Design the plate that closes the inboard side of a crawler track's sealed motor tub and hangs the track under the deck. Datum: idler axle centre; x rearward, y up, z inboard from the belt's middle.

- Tub: face z 14, x 23 to 173.5, y ±16; bore 26 at x 155.
- Idler axle: 8 mm, adjustable x ±2 by an M3 screw at z 18.5.
- Gear shafts: turning 8 mm at x 155; fixed 9 mm foot at x 172.6; turning 20 mm hub at x 195.
- Gear cover: seats at z 22, behind x 133.
- Deck spacer: at y 20.5, two M4 screws, x 64 and 110, z 19.
- Driver board: 74 x 18, back at z 20, screws at x 59 and 103, hot chip at x 71.5.
- Cable stem above, test plug below: M6 x 0.75, x 125, z 20.8, shoulders at y ±16.

Water outside at 6 bar. Tub and cover will be drilled to suit. 80 a year, identical for left and right.

Seats on both faces and both edges have to agree, so I mill the plate from 6061-T6. It is 13 mm thick, and 8 mm behind x 133 where the gear cover sits.

A 25.98 mm pilot enters the tub's bore, and a dowel near the front stops rotation. O-ring grooves seal against tub and cover. The 20 mm hub gets a 30 mm seat for a lip seal, and the 8 mm shaft a needle-bearing seat.

The board lies in a well on two bosses. Under the hot chip a raised bed leaves 1.15 mm, which squeezes a 1.5 mm gap pad and takes the heat into the plate. Elsewhere the well leaves a 3 mm wall. Over its 20 mm width, 6 bar gives about 0.5 x 0.6 x (20/3)² = 13 MPa.

Left and right tracks are the same unit rolled over, so both edges carry the M4 threads and a port with its own flat and O-ring groove.

The part in build123d (millimetres):

```python
"""Inner plate. X and Y run as in the brief; Z points outboard, so the brief's z 14 is Z -14 here."""

import functools
import math
from build123d import *

PITCH = {1.6: 0.35, 2: 0.4, 2.5: 0.45, 3: 0.5, 4: 0.7, 5: 0.8, 6: 1, 8: 1.25}  # ISO 261 coarse
CLEAR = {1.6: 1.8, 2: 2.4, 2.5: 2.9, 3: 3.4, 4: 4.5, 6: 6.6}  # ISO 273
COUNTERBORE = {1.6: 3.3, 2.5: 4.8, 3: 5.8, 4: 7.5}
GLAND = {1: (1.5, 0.75), 1.5: (2, 1.15)}  # O-ring cord: groove width and depth
B696 = (6, 15, 5)
B698 = (8, 19, 6)
B6801 = (12, 21, 5)
NEEDLE_BEARING_BORE, NEEDLE_BEARING_OD, NEEDLE_BEARING_L = HK0808 = (8, 12, 8)
HUB_SEAL = (20, 30, 6)
PAD_GAP = 1.15
LEAD = 0.3
SEAT_FIT = 0.01
WHEEL_SEAT, CROSS_SEAT, BEVEL_SEAT, NEEDLE_SEAT = (bearing[1] - SEAT_FIT for bearing in (B698, B696, B6801, HK0808))
DOWEL_D = 3
DOWEL_IN = 4.5
FIT = 0.02
POINT = math.tan(math.radians(20))  # 140 degree drill point
BELT_PITCH, WHEEL_TEETH, BELT_TEETH = 5, 26, 104  # timing belt HTD 520-5M-25
WHEELBASE = BELT_PITCH * (BELT_TEETH - WHEEL_TEETH) / 2
PLATE_R, PLATE_IN, PLATE_OUT, PLATE_CHAMFER = 20.5, 14, 27, 4.5
TENSION_Z, TENSION_BORE, TENSION_SINK = 18.5, 7, 5
TENSION_TRAVEL = 2  # each way
MOUNT_Z, MOUNT_AT = 19, (64, 110)
MODULE = 0.8
PINION_TEETH = 17
TRANSFER_TEETH = 27
GEAR_TEETH = 29
TRANSFER_X = WHEELBASE - MODULE * (TRANSFER_TEETH + GEAR_TEETH) / 2
CROSS_X = TRANSFER_X - MODULE * (TRANSFER_TEETH + PINION_TEETH) / 2
GEAR_ROOM_R = 13
HOUSING_H = 16
BEVEL_ROOM = 26
PILOT_H = 4
FRONT_SCREWS, REAR_SCREWS, GEARBOX_SCREWS = ([(x, side * y) for side in (-1, 1)] for x, y in ((26.6, 12.5), (169.5, 12.5), (167.8, 10.3)))
SIDE_SCREW_Z, GEARBOX_SCREW_Z, PLATE_DOWEL = 23.5, 18.7, [(25.6, 7.2)]  # where the heads bear; the plate sits on a pilot and this dowel
SEAL_X, SEAL_H, SEAL_R = (27, 172), 14.4, 4.5
COVER_X = 133
COVER_Z = 22
COVER_SCREW_R = 17.6
COVER_SCREWS = [(WHEELBASE + COVER_SCREW_R * math.cos(math.radians(a)), COVER_SCREW_R * math.sin(math.radians(a))) for a in (-72, 0, 72)]
COVER_SCREWS += [(x, side * COVER_SCREW_R) for x in (CROSS_X, 178) for side in (-1, 1)] + [(CROSS_X - COVER_SCREW_R, 0)]
COVER_DOWELS = [(166, COVER_SCREW_R), (189, -COVER_SCREW_R)]
WELL_X, WELL_H, WELL_Z = (32, 131.5), 10, 24  # pocket of the inner plate, for the driver board
BRIDGE_BED_X = (53, 79)
DRIVER_X = 81
DRIVER_Z = 20
DRIVER_HOLES = [(-22, 0), (22, 0)]
DRIVER_BOSS = 6
STEM_X = 125
STEM_Z = 20.8
STEM_M = 6
STEM_RING = 9
STEM_FLAT = 13
STUB_FOOT, STUB_FOOT_D = 16, 9
DOWN = (Align.CENTER, Align.CENTER, Align.MAX)
UP = (Align.CENTER, Align.CENTER, Align.MIN)
CUT = Mode.SUBTRACT


def top(z):
    return Plane.XY.offset(z)


def under(z):
    return Plane((0, 0, z), (1, 0, 0), (0, 0, -1))


def facing(out, at, along=(1, 0, 0)):
    """The face that looks along out, at that distance from the origin."""
    return Plane(Vector(out) * at, along, out)


def flip(spots):
    return [(x, -y) for x, y in spots]


def seats(plane, spots, sink=0):
    return [Location(plane) * Pos(x, y, -sink) for x, y in spots]


def bores(plane, spots, d, depth, lead=0, point=False):
    with Locations(*seats(plane, spots)):
        Cylinder(d / 2, depth, align=DOWN, mode=CUT)
        if lead:
            Cone(d / 2, d / 2 + lead, lead, align=DOWN, mode=CUT)
    if point:
        with Locations(*seats(plane, spots, depth)):
            Cone(0, d / 2, POINT * d / 2, align=DOWN, mode=CUT)


def tap_drill(m, pitch=None):
    core = m - (pitch or PITCH[m])
    return round(core, 2 if core <= 3 else 1)


def tapped(plane, spots, m, depth):
    """Blind threads, drilled two pitches deeper."""
    bores(plane, spots, tap_drill(m), depth + 2 * PITCH[m], point=True)
    bores(plane, spots, m, depth)


def reamed(plane, spots, d, depth):
    """Blind pin holes, drilled 1 deeper."""
    bores(plane, spots, round(d - 0.1, 1), depth + 1, point=True)
    bores(plane, spots, d, depth)


def pilot(plane, spot, d, height):
    """A boss with a lead-in, for a bore of that diameter."""
    r = (d - FIT) / 2
    with Locations(*seats(plane, [spot])):
        Cylinder(r, height - LEAD, align=UP)
    with Locations(*seats(plane, [spot], LEAD - height)):
        Cone(r, r - LEAD, LEAD, align=UP)


def counterbored(plane, spots, m, sink, depth):
    bores(plane, spots, CLEAR[m], depth)
    bores(plane, spots, COUNTERBORE[m], sink)


def pocket(plane, sketch, depth):
    extrude(plane * sketch, depth, dir=-plane.z_dir, mode=CUT)


def oblong(xs, half, r):
    with BuildSketch() as shape:
        with Locations((sum(xs) / 2, 0)):
            RectangleRounded(xs[1] - xs[0], 2 * half, r)
    return shape.sketch


def disc(d, x=0, y=0):
    with BuildSketch() as shape:
        with Locations((x, y)):
            Circle(d / 2)
    return shape.sketch


def band(line, width):
    """A strip along the outline that line(grow) gives."""
    return line(width / 2) - line(-width / 2)


def gland(plane, line, cord):
    pocket(plane, band(line, GLAND[cord][0]), GLAND[cord][1])


def ring_line(d, x=0, y=0):
    return lambda grow=0: disc(d + 2 * grow, x, y)


def gear_room(grow=0):
    with BuildSketch() as room:
        with Locations(((CROSS_X + WHEELBASE) / 2, 0)):
            SlotCenterToCenter(WHEELBASE - CROSS_X, 2 * (GEAR_ROOM_R + grow))
    return room.sketch


def cover_seal_line(grow=0):
    return gear_room(1.7 + grow)


def housing_seal_line(grow=0):
    nose = SEAL_X[0] + SEAL_H
    with BuildSketch() as line:
        with Locations((nose, 0)):
            Rectangle(SEAL_X[1] + grow - nose, 2 * (SEAL_H + grow), align=(Align.MIN, Align.CENTER))
            Circle(SEAL_H + grow)
        fillet(line.vertices().group_by(Axis.X)[-1], SEAL_R + grow)
    return line.sketch


@functools.cache
def side_piece(inner, outer):
    """The chamfered outline that this plate and the gear cover share."""
    with BuildPart() as piece:
        with BuildSketch(top(inner)):
            with Locations((WHEELBASE / 2, 0)):
                SlotCenterToCenter(WHEELBASE, 2 * PLATE_R)
        extrude(amount=outer - inner)
        chamfer(piece.edges().group_by(Axis.Z)[-1 if outer > inner else 0], PLATE_CHAMFER)
    return piece.part


NOSE = facing((-1, 0, 0), PLATE_R, (0, 0, 1))
EDGES = {side: facing((0, side, 0), PLATE_R) for side in (-1, 1)}  # both are drilled, so that the module serves either side


def side_plate(way):
    add(side_piece(way * PLATE_IN, way * PLATE_OUT))
    with BuildSketch(top(way * PLATE_IN)) as slot:  # of the idler axle
        SlotCenterToCenter(2 * TENSION_TRAVEL, B698[0] + 0.1)
    extrude(slot.sketch, way * (PLATE_OUT - PLATE_IN), mode=CUT)
    bores(NOSE, [(way * TENSION_Z, 0)], CLEAR[3], PLATE_R)
    bores(NOSE, [(way * TENSION_Z, 0)], TENSION_BORE, TENSION_SINK)


DRIVER_SCREWS = [(DRIVER_X + x, y) for x, y in DRIVER_HOLES]
BRIDGE_BED_Z, WELL_ENDS = DRIVER_Z + PAD_GAP, ((WELL_X[0], BRIDGE_BED_X[0]), (BRIDGE_BED_X[1], WELL_X[1]))
PORT_FLATS = {side: facing((0, side, 0), HOUSING_H) for side in (-1, 1)}
SHAFT_WAY = HK0808[0] + 1

inside, step = top(-PLATE_IN), under(-COVER_Z)
with BuildPart() as plate:
    side_plate(-1)
    with Locations((COVER_X, 0, -COVER_Z)):  # step for the gear cover
        Box(WHEELBASE, 3 * PLATE_R, PLATE_OUT, align=(Align.MIN, Align.CENTER, Align.MAX), mode=CUT)
    pocket(inside, oblong(WELL_X, WELL_H, 3.5), BRIDGE_BED_Z - PLATE_IN)
    for xs in WELL_ENDS:
        pocket(inside, oblong(xs, WELL_H, 3.5), WELL_Z - PLATE_IN)
    with Locations(*seats(top(-DRIVER_Z), DRIVER_SCREWS)):
        Cylinder(DRIVER_BOSS / 2, WELL_Z - DRIVER_Z, align=DOWN)
    tapped(top(-DRIVER_Z), DRIVER_SCREWS, 2.5, 4.2)
    gland(inside, housing_seal_line, 1)
    pilot(inside, (CROSS_X, 0), BEVEL_ROOM, PILOT_H)
    reamed(inside, PLATE_DOWEL, DOWEL_D + FIT, DOWEL_IN)
    bores(inside, [(WHEELBASE, 0)], HUB_SEAL[1], HUB_SEAL[2], LEAD)
    bores(inside, [(WHEELBASE, 0)], HUB_SEAL[0] + 1, COVER_Z - PLATE_IN)
    gland(step, cover_seal_line, 1)
    bores(step, [(CROSS_X, 0)], NEEDLE_SEAT, HK0808[2], LEAD)
    bores(step, [(CROSS_X, 0)], SHAFT_WAY, COVER_Z - PLATE_IN + PILOT_H)
    bores(step, [(TRANSFER_X, 0)], STUB_FOOT_D, COVER_Z - STUB_FOOT, LEAD)
    reamed(step, flip(COVER_DOWELS), DOWEL_D - FIT, DOWEL_IN)
    tapped(step, COVER_SCREWS, 2.5, 5.3)
    counterbored(step, GEARBOX_SCREWS, 3, COVER_Z - GEARBOX_SCREW_Z, COVER_Z - PLATE_IN)
    counterbored(under(-PLATE_OUT), FRONT_SCREWS, 3, PLATE_OUT - SIDE_SCREW_Z, PLATE_OUT - PLATE_IN)
    for side, edge in EDGES.items():  # the upper port takes the cable stem, the lower the test plug
        tapped(edge, [(x, side * MOUNT_Z) for x in MOUNT_AT], 4, 6.8)
        with Locations(*seats(PORT_FLATS[side], [(STEM_X, side * STEM_Z)])):
            Box(STEM_FLAT, PLATE_OUT, PLATE_R, align=UP, mode=CUT)
        bores(PORT_FLATS[side], [(STEM_X, side * STEM_Z)], STEM_M, HOUSING_H - WELL_H)
        gland(PORT_FLATS[side], ring_line(STEM_RING, STEM_X, side * STEM_Z), 1)

result = plate.part
```
